- Closes a hole in the top cover of a drone's nose, and holds a radio aerial under it. The aerial must radiate upward through the part.
- Cover: 0.6 mm aluminium with a round hole of 80 mm. The surface is cambered from side to side and slopes down toward the nose.
- Aerial: a UHF disc, 76 mm across, 18 mm high and 60 g. Its flat top is bonded to the part and has to lie below the cover's sheet, in line with the hole.
- Outside: airflow at up to 51 m/s, rain and sun. It should stand no more than 3 mm proud.
- It is bedded in sealant that can be cut, so that the aerial can be changed.
- 24 a year.

Metal would screen the aerial, so this has to be plastic. Its outer face follows a doubly curved cover and its inner face is flat. At 24 a year a mould for that shape would not pay, so I print it in PA12.

A flange 197 mm across lies on the cover and laps a hole of 173 mm by 12 mm all round, which gives the sealant a wide ring. It is 1.45 mm thick on a 0.15 mm bed, so it stands 1.6 mm proud. Between the boss and the hole's edge it spans 48 mm. Air at 51 m/s loads it with 1.6 kPa, which would bow a flat ring of that size by about 1 mm and stress it to 3.5 MPa. PA12 bears over 40 MPa, and even bowed outward the flange stays within 3 mm.

Under it a 76 mm boss reaches through the hole with 48 mm of room around it. It doesn't centre the part, so the flange's outline is marked on the cover before bedding. The boss's flat end lies 9 mm below the cover's outer surface. That turns the curved cover into a flat seat the size of the aerial and keeps the disc below the sheet. The boss is solid: 60 g is a small load, and 11 mm of nylon hardly weaken the signal.

The metal round a small hole does. A hole lets a wave through freely only from about half a wavelength across, and 80 mm is half a wave at 1.9 GHz. Much of UHF lies below that: at 868 MHz half a wave is 173 mm. There a cover with an 80 mm hole screens and detunes the aerial, and the need to radiate upward would be missed. So I ask the cover's designer to open the hole from 80 to 173 mm, and the flange is drawn for that. The cover falls away to both sides, and the edge of a 173 mm hole lies about 8 mm lower there than the cover's middle. With the sheet's 0.6 mm that makes 8.6 mm, so the boss ends at 9 mm to keep the disc below the sheet.

The brief doesn't name the radio's band, and I have drawn for 868 MHz. The lead engineer has to confirm that band, or a higher one, before the hole is cut. At 433 MHz the hole would be 346 mm, too wide for the top of this cover, and the aerial then needs another place.

It is painted against sun, except on the bond faces.

The part in CadQuery (millimetres):

```python
"""Aerial window. Its boss reaches through the hatch (the cover) and carries the backup radio's aerial.

It is drawn where it sits on the pod, the drone's body: x forward, y to port, z up, from the floor under the main axle.
"""

import math
import cadquery as cq

POD = [(-830, 146, 830, 990), (-790, 152, 752, 985), (-750, 159, 684, 980), (-700, 168, 614, 974), (-640, 179, 550, 969), (-550, 192, 478, 970), (-450, 202, 430, 974),
       (-350, 207, 406, 966), (-200, 210, 396, 945), (0, 210, 386, 917), (350, 210, 370, 874), (700, 209, 355, 823), (1000, 202, 342, 777), (1250, 187, 332, 723),
       (1450, 166, 325, 659), (1650, 136, 319, 572), (1800, 106, 315, 486), (1940, 72, 312, 392)]
CHINE, SHOULDER = 52, 58  # reach of the lower and the upper corner
DEADRISE, CROWN, TUMBLEHOME, RIDGE = 0.055, 0.13, 0.055, 22  # slopes of belly, deck and sides; the rounding on keel and crown
WINDOW_X, WINDOW_D = 1335, 197  # aerial window in the hatch; it laps a hole of 173, half a wave at 868 MHz, by 12
OVERLAY = (-1.6, -0.15)


def between(a, b, share):
    return a + (b - a) * share


def spaced(a, b, count):
    return [between(a, b, k / (count - 1)) for k in range(count)]


def curve(points):
    return cq.Edge.makeSpline(points, parameters=list(range(len(points))))


def closed(*runs):
    """A wire of splines through each run of points, with straight lines from run to run."""
    lines = [cq.Edge.makeLine(a[-1], b[0]) for a, b in zip(runs, [*runs[1:], runs[0]])]
    return cq.Wire.assembleEdges([*(curve(run) for run in runs), *lines])


def peg(place, d, z0, z1):
    """A cylinder along the z of a place."""
    return cq.Workplane(place).workplane(offset=z0).circle(d / 2).extrude(z1 - z0)


def pod_bends():
    """Second derivatives of the fair lines through the pod's rows."""
    xs, n = [row[0] for row in POD], len(POD)
    steps, columns = [b - a for a, b in zip(xs, xs[1:])], []
    for column in (1, 2, 3):
        slopes = [(b[column] - a[column]) / h for a, b, h in zip(POD, POD[1:], steps)]
        carry, bends = [0] * n, [0] * n
        for i in range(1, n - 1):
            pivot = 2 * (steps[i - 1] + steps[i]) - steps[i - 1] * carry[i - 1]
            carry[i], bends[i] = steps[i] / pivot, (6 * (slopes[i] - slopes[i - 1]) - steps[i - 1] * bends[i - 1]) / pivot
        for i in range(n - 2, 0, -1):
            bends[i] -= carry[i] * bends[i + 1]
        columns.append(bends)
    return columns


def pod_polygon(x):
    """The control polygon of the port half of the pod's section, keel to crown."""
    i = min(max(sum(row[0] <= x for row in POD) - 1, 0), len(POD) - 2)
    h = POD[i + 1][0] - POD[i][0]
    t = (x - POD[i][0]) / h
    half, keel, crown = (between(POD[i][c + 1], POD[i + 1][c + 1], t) - h * h * t * (1 - t) * ((2 - t) * b[i] + (1 + t) * b[i + 1]) / 6 for c, b in enumerate(pod_bends()))
    size = math.tanh((crown - keel) / 260)
    low, high, top = CHINE * size, SHOULDER * size, half - TUMBLEHOME * (crown - keel)
    z0, z1 = keel + DEADRISE * half, crown - CROWN * top
    return [(0, keel), (RIDGE, keel + DEADRISE * RIDGE), (max(half - low, 1.5 * RIDGE), z0 - 0.3 * DEADRISE * low - 1), (half, z0 + 2), (half + 1, z0 + low), (between(half, top, 0.35), (z0 + z1) / 2),
            (top + 5, z1 - high), (top, z1), (max(top - high, 1.5 * RIDGE), between(crown, z1, 0.45)), (RIDGE, crown - DEADRISE * RIDGE), (0, crown + 1)]


def pod_surface(x, u):
    """u runs from the keel (0) up the port side to the crown (10) and down the starboard side."""
    polygon, k = pod_polygon(x), math.floor(u)
    t, y, z = u - k, 0, 0
    for i, weight in enumerate(((1 - t) ** 3, 3 * t**3 - 6 * t * t + 4, 1 + 3 * t * (1 + t - t * t), t**3), k - 1):
        p = polygon[10 - abs(i % 20 - 10)]
        y, z = y + weight / 6 * p[0] * (1 if i % 20 < 10 else -1), z + weight / 6 * p[1]
    return y, z


def pod_normal(x, u):
    (y0, z0), (y1, z1), (ya, za), (yb, zb) = pod_surface(x, u - 0.01), pod_surface(x, u + 0.01), pod_surface(x - 0.5, u), pod_surface(x + 0.5, u)
    dy, dz = y1 - y0, z1 - z0
    normal = (dy * (zb - za) - dz * (yb - ya), dz, -dy)
    return [c / math.hypot(*normal) for c in normal]


def pod_point(x, u, depth=0):
    """The point of the section at x that lies depth under the pod's surface."""
    (y, z), (nx, ny, nz) = pod_surface(x, u), pod_normal(x, u)
    return cq.Vector(x, y - ny * depth / (1 - nx * nx), z - nz * depth / (1 - nx * nx))


def pod_line(x, depth, u0, u1):
    return [pod_point(x, u, depth) for u in spaced(u0, u1, (u1 - u0) * 2 + 1)]


def pod_shell(x0, x1, outer, inner, u0, u1):
    """The wall between two depths."""
    sections = [closed(pod_line(x, outer, u0, u1), pod_line(x, inner, u0, u1)[::-1]) for x in spaced(x0, x1, 5)]
    return cq.Workplane(obj=cq.Solid.makeLoft(sections))


def on_crown(x):
    """The plane that touches the pod on its crown at x."""
    normal = cq.Vector(*pod_normal(x, 10))
    return cq.Plane(origin=(x, *pod_surface(x, 10)), xDir=cq.Vector(0, 1, 0).cross(normal), normal=normal)


PUCK = (76, 18)
PUCK_SEAT = -9  # below the sheet at the hole's sides, where the hatch lies 8 lower

place = on_crown(WINDOW_X)
boss = peg(place, PUCK[0], PUCK_SEAT, PUCK_SEAT + 15).cut(pod_shell(WINDOW_X - 70, WINDOW_X + 70, -30, sum(OVERLAY) / 2, 8, 12))

result = (
    pod_shell(WINDOW_X - 110, WINDOW_X + 110, *OVERLAY, 7, 13)
    .intersect(peg(place, WINDOW_D, -30, 10))
    .union(boss)
)
```
